A clamping nut slides inside a square stainless steel rail and must stay up under the rail's slot when its knob is taken out. We need the piece that props it from below.

Take the inner face of the rail's bottom wall as z = 0. The bore is 27.6 mm square with 0.8 mm corner radii. The nut is 26 wide, 40 long and 8 thick with 3 mm corners, and its underside is at z = 19.6. A foam pad of the same outline is bonded beneath it and works as the spring; squeezed, it fills z = 16.1 to 19.6. The pad has a central opening 10 wide and 30 long. The knob's stud and a stop pin end up to 1 mm below the nut, within that opening.

Your piece is bonded to the pad and slides with it by hand. It carries only the foam's push, since the knob pulls the nut upward. The rail gets wet, sometimes with brackish water. 400 a year.

The foam sets the height: 16.1 mm fills the space from the rail's floor to the squeezed pad. The load is small and the place is wet, so PA12 does the job. It doesn't rust and slides on steel. Four hundred small blocks a year nest well in a powder printer and need no mould.

I keep the nut's outline, 26 x 40 with 3 mm corners. That gives the whole pad a bonding face and leaves 0.8 mm to the rail on each side, enough to slide but too little for the block to turn.

The 10 x 30 opening goes right through. If someone presses the nut down hard, the stud and pin still have free space below them. A 2 mm chamfer round the bottom edge lets the shoe ride over burrs and grit on the rail's floor.

CAD program (FreeCAD, mm):

```python
"""Nut shoe."""

import FreeCAD as App
import Part
from FreeCAD import Vector

TUBE = 30
TUBE_WALL = 1.2
SLIDE_NUT = (26, 40, 8)
NUT_WINDOW = (30, 10)
FOAM_SQUEEZED = 3.5


def nut_seat(height):
    width, length = SLIDE_NUT[:2]
    seat = Part.makeBox(width, length, height, Vector(-width / 2, -length / 2, 0))
    corners = [e for e in seat.Edges if e.BoundBox.ZLength > height / 2]
    seat = seat.makeFillet(3, corners)

    r = NUT_WINDOW[1] / 2
    y = NUT_WINDOW[0] / 2 - r
    window = Part.Wire([
        Part.LineSegment(Vector(r, -y, 0), Vector(r, y, 0)).toShape(),
        Part.Arc(Vector(r, y, 0), Vector(0, y + r, 0), Vector(-r, y, 0)).toShape(),
        Part.LineSegment(Vector(-r, y, 0), Vector(-r, -y, 0)).toShape(),
        Part.Arc(Vector(-r, -y, 0), Vector(0, -y - r, 0), Vector(r, -y, 0)).toShape(),
    ])
    return seat.cut(Part.Face(window).extrude(Vector(0, 0, height)))


block = nut_seat(TUBE - 2 * TUBE_WALL - SLIDE_NUT[2] - FOAM_SQUEEZED)
bottom = min(block.Faces, key=lambda f: f.CenterOfMass.z)
shoe = block.makeChamfer(2, bottom.OuterWire.Edges)

result = shoe
Part.show(result)
```
